The main electronics of an underwater vehicle ride on one carrier, fixed to the rear cap, that slides out of a 94 mm bore. Six a year; dry air; 0.5 kg of modules, 65 W of heat.

Datum: bore axis and cap's inner face (x = 0). The cap has M4 threads at y ±12, 7 mm above the axis, a sensor lead on the axis, and connectors at 29 mm radius. From x 249 to 275 a joint ring narrows the bore to 77 mm.

M3 fixings, as centre and hole offsets:
- above: four drivers, x 61 and 125, y ±16.5, holes ±24 lengthwise; controller posts, x 212, ±48 by ±28; compass, x 287, ±11.5 lengthwise
- below: converter, x 91, ±53 by ±24; two small units, x 198, y ±12.5, ±25 lengthwise; leak probe, x 25, ±11.5 crosswise

Two heat blocks, 117 mm long, stand on it at x 91, undersides 8 mm below the axis, from y ±35 outward. Their M3 screws come from below at y ±39, 45 mm apart.

One flat plate with modules on both faces uses the round bore best, and it also has to lead heat sideways into the two blocks. I choose 4 mm 5052 sheet: it conducts well, folds at an inside radius of 4 mm, and gives M3 threads eight turns, so no loose nuts are needed.

Its top lies 8 mm below the axis, as the blocks ask. The plate is 306 mm long and 69 mm wide, so that its lower edges, 36.5 mm from the axis, pass the joint ring with 2 mm to spare. Beside the converter it widens to 86 mm for 120 mm, to carry the blocks. The wings' lower edges then stand 44.6 mm from the axis, 2.4 mm inside the bore.

At the cap a 38 mm tab folds up and takes the two M4 screws. It is narrow so that cores from the connectors at 29 mm radius can pass beside it, and a 10 mm fork lets the sensor's lead through.

Laser cutting gives the outline, and the threads are tapped in a jig.

CAD program (CadQuery, mm):

```python
"""Tray. The cap's inner face is at x = -406 here, and the bore's axis at y = z = 0."""

import cadquery as cq

CLEAR = {2.5: 2.9, 3: 3.4, 4: 4.5, 5: 5.5, 6: 6.6, 8: 9}  # ISO 273 clearance holes
BLEND = 4  # corners of the laser-cut outline
FOLD_R = 4  # inside radius of the tray's bend
HULL_X = -408
FLANGE_L = 10
REAR_FLOOR = 12
TRAY_T, TRAY_Z, TRAY_W, TRAY_END, TRAY_TAB_W, TRAY_TAB_TOP, TRAY_NECK, TRAY_SCREW_Y, TRAY_SCREW_Z = 4, -12, 69, -100, 38, 14, 18, 12, 7
TRAY_FORK, TRAY_WING_W, TRAY_WING_L = (10, 14), 86, 120  # the tab is forked round the depth sensor's lead; the wings carry the heat shoes
SHOE_SCREW_Y = 39
SHOE_SCREW_PITCH = 45
PROBE_X = -381
TRAY_X = HULL_X - FLANGE_L + REAR_FLOOR
CONVERTER = [(x, y) for x in (-53, 53) for y in (-24, 24)]
DRIVER = [(-24, 0), (24, 0)]
SMALL_MODULE = [(-25, 0), (25, 0)]
COMPASS = [(-11.5, 0), (11.5, 0)]
JUNCTION = [(0, -11.5), (0, 11.5)]
CONVERTER_X, DRIVER_X, DRIVER_Y, SMALL_MODULE_X, SMALL_MODULE_Y, COMPASS_X = -315, (-345, -281), 16.5, -208, 12.5, -119
BOARD_X = -194
BOARD_L = 104
BOARD_W = 64
BOARD_EDGE = 4
BOARD_HOLES = [(i * (BOARD_L / 2 - BOARD_EDGE), j * (BOARD_W / 2 - BOARD_EDGE)) for i in (-1, 1) for j in (-1, 1)]

SIDES = (-1, 1)
TRAY_HOLES = [(side * TRAY_SCREW_Y, TRAY_SCREW_Z) for side in SIDES]
MODULES = {
    "Main converter": (CONVERTER, [(CONVERTER_X, 0)]),
    "Thruster driver": (DRIVER, [(x, side * DRIVER_Y) for x in DRIVER_X for side in SIDES]),
    "Auxiliary converter": (SMALL_MODULE, [(SMALL_MODULE_X, -SMALL_MODULE_Y)]),
    "Tether modem": (SMALL_MODULE, [(SMALL_MODULE_X, SMALL_MODULE_Y)]),
    "Compass": (COMPASS, [(COMPASS_X, 0)]),
    "Leak probe": (JUNCTION, [(PROBE_X, 0)]),
}
MODULE_HOLES = [(px + x, py + y) for holes, places in MODULES.values() for px, py in places for x, y in holes]
SHOE_SCREWS = [(CONVERTER_X + k * SHOE_SCREW_PITCH, side * SHOE_SCREW_Y) for side in SIDES for k in (-1, 0, 1)]
POST_HOLES = [(BOARD_X + x, y) for x, y in BOARD_HOLES]


def tray_plan(start):
    """From the end of its forked tab at x = start."""
    (fork, fork_l), neck = TRAY_FORK, TRAY_X + TRAY_NECK
    aft_x, fore_x = (CONVERTER_X + side * TRAY_WING_L / 2 for side in SIDES)
    half = [
        (TRAY_X + fork_l, fork / 2),
        (start, fork / 2),
        (start, TRAY_TAB_W / 2),
        (neck, TRAY_TAB_W / 2),
        (neck, TRAY_W / 2),
        (aft_x, TRAY_W / 2),
        (aft_x, TRAY_WING_W / 2),
        (fore_x, TRAY_WING_W / 2),
        (fore_x, TRAY_W / 2),
        (TRAY_END, TRAY_W / 2),
    ]
    return half + [(x, -y) for x, y in half[::-1]]


inner, top = TRAY_X + TRAY_T, TRAY_Z + TRAY_T

# the bent sheet
sheet = (
    cq.Workplane("XZ")
    .polyline([(TRAY_X, TRAY_Z), (TRAY_END, TRAY_Z), (TRAY_END, top), (inner, top), (inner, TRAY_TAB_TOP), (TRAY_X, TRAY_TAB_TOP)])
    .close()
    .extrude(TRAY_W, both=True)
    .edges("<X and <Z")
    .fillet(FOLD_R + TRAY_T)
    .edges(cq.selectors.NearestToPointSelector((inner, 0, top)))
    .fillet(FOLD_R)
)

# its outline, with every corner blended but those at the end of the tab
plan = (
    cq.Workplane("XY")
    .polyline(tray_plan(TRAY_X))
    .close()
    .extrude(TRAY_W, both=True)
    .edges("|Z and (not <X)")
    .fillet(BLEND)
)

tray_screws = cq.Workplane("YZ", origin=(TRAY_X, 0, 0)).pushPoints(TRAY_HOLES).circle(CLEAR[4] / 2).extrude(TRAY_T)
floor = cq.Workplane("XY", origin=(0, 0, TRAY_Z))
tapped = floor.pushPoints(MODULE_HOLES + POST_HOLES).circle(3 / 2).extrude(TRAY_T)  # tapped M3
shoe_screws = floor.pushPoints(SHOE_SCREWS).circle(CLEAR[3] / 2).extrude(TRAY_T)

result = sheet.intersect(plan).cut(tray_screws).cut(tapped).cut(shoe_screws)
```
